A robot's main joint is driven by a motor pinion beside a hollow reducer. This gear sits on the reducer's input shaft. Each robot has two such joints, so 500 are needed a year.

Datum: the end face of the input shaft, positive away from the reducer.

- Input shaft: 80 mm outside, 62 mm bore, six M5 threads 12 mm deep on a 71 mm circle.
- Pinion: module 2, 30 teeth, 20° pressure angle, hardened; axis 102 mm away; teeth from −5 to +17 mm.
- A cable sleeve, 55 mm outside, passes through the middle. It is screwed to the reducer's output, and turns with it at up to 31 rpm against the case.
- Room: 170 mm diameter, from −25 to +20 mm.
- Torque 23 N m rated and 68 N m at peak, both ways, at up to 1,690 rpm.
- Runs in the reducer's grease, in a closed case.

The centre distance fixes the tooth count: 2 × 102 / 2 − 30 = 72. At peak the tooth force is 68 / 0.072 = 940 N, which is light for a 20 mm face. The teeth are case-hardened for wear, since they run against a hardened pinion and reverse constantly. The blank is turned and drilled, hobbed, and hardened. Its 80 mm seat is ground last, so that hardening distortion does not throw the teeth off centre.

That seat is a recess 4 mm deep, which centres the gear over the shaft's end. Six M5 clamp a 10 mm web against the end face. At 6 kN each and a friction of 0.1 they hold 6 × 6,000 × 0.1 × 0.0355 = 128 N m, so no key is needed. The screw heads lie in a well 6 mm deep and stay below the gear's face. The 58 mm bore clears the sleeve by 1.5 mm all round.

The part in build123d (millimetres):

```python
"""Centre gear 72. Z = 0 is its face toward the reducer; the end face of the input shaft, the brief's datum, lies at Z = 4."""

import math
from types import SimpleNamespace as Sizes
from build123d import *

LEAD_IN = 0.5
PITCH = {3: 0.5, 4: 0.7, 5: 0.8, 6: 1, 8: 1.25, 10: 1.5, 12: 1.75}
CLEARANCE = {3: 3.4, 4: 4.5, 5: 5.5, 6: 6.6, 8: 9, 10: 11, 12: 13.5, 16: 18}
PLUG_M23 = Sizes(name="keyed round plug M23, 630 V 30 A or signal insert, with cable grip", d=26, length=42)
MOTOR_130 = Sizes(name="AC servo motor 130, 400 V 3 kW 9.5 N m 4500 rpm, with 24 V brake, absolute encoder and thermal protector", side=130, flange=14, length=234, brake=42, encoder=30, pilot=110, pilot_high=4,
                  circle=145, screw=8, shaft=24, shaft_length=45, key=(8, 15), rotor=68, plugs=(PLUG_M23, PLUG_M23), grams=(7400, 2900, 1500, 500))
MODULE = 2
BACKLASH = 0.1
STOP_2 = Sizes(at=146.25, span=68, screws=(-22.5, 0, 22.5), dowels=(-11.25, 11.25), screw_length=70, buffer=18, lug=49)
LARGE = Sizes(name="hollow cycloidal reducer 220, 55:1, 1250 N m", ratio=55, grams=(6300, 7600, 1300), output=180, output_high=16, case=220, case_end=66, pilot=186, pilot_end=76, input=80, bore=62,
              recess=100, spigot_bore=80, bolt=12, bolt_circle=134, dowel=10, case_screw=8, case_screws=16, case_circle=202, case_screw_length=55, stop=STOP_2, ports=(150, 210), gear_from=98, gear_width=20,
              gear_teeth=72, pinion_teeth=30, pinion_hub=46, gear_screw=5, wall_from=124, motor_face=142, room=232, sleeve=55, sleeve_bore=49, seal=(70, 8), motor=MOTOR_130)


def polar(radius, angle, u=0, v=0):
    return u + radius * math.cos(math.radians(angle)), v + radius * math.sin(math.radians(angle))


def around(d, angles):
    """Points on a bolt circle: at the angles given, or so many evenly spaced."""
    return [polar(d / 2, a) for a in ([360 * k / angles for k in range(angles)] if isinstance(angles, int) else angles)]


def polygon(points, on=Plane.XY):
    return on * Face(Wire.make_polygon(points))


def level(z):
    return Plane.XY.offset(z)


def broken(points):
    """The corners of a half section (radius, z); a third number chamfers that corner."""
    out = []
    for a, b, c in zip([points[-1], *points], points, [*points[1:], points[0]]):
        out += [tuple(p + (q - p) * b[2] / math.dist(b[:2], n[:2]) for p, q in zip(b[:2], n[:2])) for n in (a, c)] if len(b) > 2 else [b]
    return out


def half_section(points):
    return polygon(broken(points), Plane.XZ)


def spun(points, at=Location()):
    """A half section turned about the Z axis of a place."""
    return at * Solid.revolve(half_section(points), 360, Axis.Z)


def cut(*solids):
    add(list(solids), mode=Mode.SUBTRACT, clean=False)


def along(axis, at=(0, 0, 0), x=None):
    """A place whose Z lies along axis."""
    return Location(Plane(at, x_dir=x or ((0, 1, 0) if abs(axis[0]) > 0.9 else (1, 0, 0)), z_dir=axis))


def on(place, points, z=0):
    return [tuple((place * Pos(u, v, z)).position) for u, v in points]


def holes(points, into, d, depth, kind="drill", through=True, counterbore=None, countersink=None, above=0, pitch=None):
    """Like holes that start at points and run along into; above is the height of the metal that a counterbore clears over them, and pitch that of a fine thread."""
    return Sizes(points=points, into=into, d=d, depth=depth, kind=kind, through=through, counterbore=counterbore, countersink=countersink, above=above, pitch=pitch or PITCH.get(d))


def pilot_hole(h):
    """Diameter and full depth of the drill that goes first."""
    if h.kind in ("drill", "spot face"):
        return h.d, h.depth
    d, more = (round(h.d - h.pitch + 0.01, 1), 2 * h.pitch) if h.kind == "tap" else (round(h.d - 0.2, 1), 1)
    return d, h.depth + (0 if h.through else more)


def drill(groups):
    """Cuts the holes from the piece that is being built."""
    tools = []
    for h in groups:
        d, depth = pilot_hole(h)
        mouth = [(h.d / 2, 0)]
        if h.counterbore:
            mouth = [(h.counterbore[0] / 2, -h.above), (h.counterbore[0] / 2, h.counterbore[1]), (h.d / 2, h.counterbore[1])]
        if h.countersink:
            mouth = [(h.countersink / 2, 0), (h.d / 2, (h.countersink - h.d) / 2)]
        tip = [(0, h.depth)] if h.through else [*([(d / 2, h.depth), (d / 2, depth)] if depth > h.depth else []), (0, depth + d / 2 / math.tan(math.radians(70)))]
        tool = spun([(0, mouth[0][1]), *mouth, (h.d / 2, h.depth), *tip])
        tools += [along(h.into, p) * tool for p in h.points]
    cut(*tools)


Y = (0, 1, 0)
BACK_Y = (0, -1, 0)
DOWN = (0, 0, -1)
HERE = Location()


def tooth_gap(module, teeth, backlash):
    """One flank of the gap that lies on +X, as (radius, angle) from the root's rounding to beyond the tip, and the root's radius."""
    pitch = module * teeth / 2
    base, root = pitch * math.cos(math.radians(20)), pitch - 1.25 * module
    involute = lambda r: math.tan(a := math.acos(min(base / r, 1))) - a
    start = pitch - 0.9 * module
    radii = [start + (pitch + 1.05 * module - start) * k / 4 for k in range(5)]
    return [(r, math.degrees((math.pi * module / 2 + backlash) / (2 * pitch) + involute(r) - involute(pitch))) for r in radii], root


def gap_outline(module, teeth, backlash):
    flank, root = tooth_gap(module, teeth, backlash)
    left, right = ([Vector(polar(r, sign * a)) for r, a in flank] for sign in (1, -1))
    floor = [Vector(root, max(left[0].Y - 0.34 * module, 0.02 * module) * sign) for sign in (1, -1)]
    beyond = Vector(flank[-1][0] + module, 0)
    return Wire([Edge.make_spline(left), Edge.make_line(left[-1], beyond), Edge.make_line(beyond, right[-1]), Edge.make_spline(right), Edge.make_tangent_arc(floor[1], BACK_Y, right[0]),
                 Edge.make_line(*floor), Edge.make_tangent_arc(floor[0], Y, left[0])])


def cut_spur_teeth(teeth, start, end, module=MODULE, backlash=BACKLASH):
    gap = Solid.extrude(level(start - module / 2) * Face(gap_outline(module, teeth, backlash)), (0, 0, end - start + module))
    cut(*(Rot(0, 0, 360 * (k + 0.5) / teeth) * gap for k in range(teeth)))


def gear_screw_points(drive):
    return around((drive.input + drive.bore) / 2, 6)


def centre_gear_section(drive):
    tip, bore, width, well = MODULE * (drive.gear_teeth + 2) / 2, drive.sleeve / 2 + 1.5, drive.gear_width, drive.input / 2 + 6
    return [(bore, 4), (drive.input / 2, 4), (drive.input / 2, 0, LEAD_IN), (tip, 0, 0.5), (tip, width, 0.5), (well, width, 0.5), (well, width - 6), (bore, width - 6, 0.5)]


def centre_gear_holes(drive):
    return [holes(on(HERE, gear_screw_points(drive), drive.gear_width - 6), DOWN, CLEARANCE[drive.gear_screw], drive.gear_width - 10)]


drive = LARGE

with BuildPart() as gear:
    revolve(half_section(centre_gear_section(drive)), Axis.Z)
    drill(centre_gear_holes(drive))
    cut_spur_teeth(drive.gear_teeth, 0, drive.gear_width)

result = gear.part
```
